Seal wanted between a robot vacuum's lift-out dust bin and the well it stands in.

Both have parallel faces sloping at 45 degrees, 1.25 mm apart when the bin is home. The well's face is 84 mm wide. Through each face runs an air slot, 68 mm wide and 11 mm long along the slope; the bin's slot lies 1.6 mm further down the slope than the well's. The seal stays on the well's side when the bin is lifted straight up, some hundreds of times in its life.

Suction at this joint is up to 1.4 kPa, and the air carries dust and grit. The bin is held down by a catch, but the owner has to push it home with one hand, so the seal may ask for little more than 10 N. We build 100,000 robots a year.

The gap is small and made by two large mouldings, so the seal has to be soft enough to forgive their tolerances. I choose a soft polyurethane foam that needs 15 kPa at a quarter of its thickness. At 1.7 mm thick it is squeezed by 0.45 mm, or 26 %. Its pressure is then ten times the suction.

The ring is 77 x 18 mm outside and 68 x 10 mm inside, which leaves a land of 4 to 4.5 mm, or about 680 mm² of foam. It is centred midway between the two slots, so about 1.2 mm of its upper long side hangs over the well's slot, and as much of its lower one lies over the bin's. Both faces grip only 2.8 mm there, which still seals. The squeezed foam is 680 - 2 × 68 × 1.2 = 520 mm², and 520 × 0.015 = 8 N across the slope, or 5.5 N straight down: inside the limit, and the catch holds the bin against it. Rounded corners keep the ring from peeling.

It is cut from sheet on a steel-rule die and bonded to the well. As the bin rises, the slope opens the gap at once, so the foam is hardly rubbed.

CAD program (CadQuery, mm):

```python
"""Inlet gasket."""

import cadquery as cq

INLET_W = 68
INLET_H = 10
GASKET_T = 1.7

opening = (
    cq.Workplane("XY")
    .rect(INLET_W, INLET_H)
    .extrude(GASKET_T)
    .edges("|Z")
    .fillet(3)
)

result = (
    cq.Workplane("XY")
    .rect(INLET_W + 9, INLET_H + 8)
    .extrude(GASKET_T)
    .edges("|Z")
    .fillet(6)
    .cut(opening)
)
```
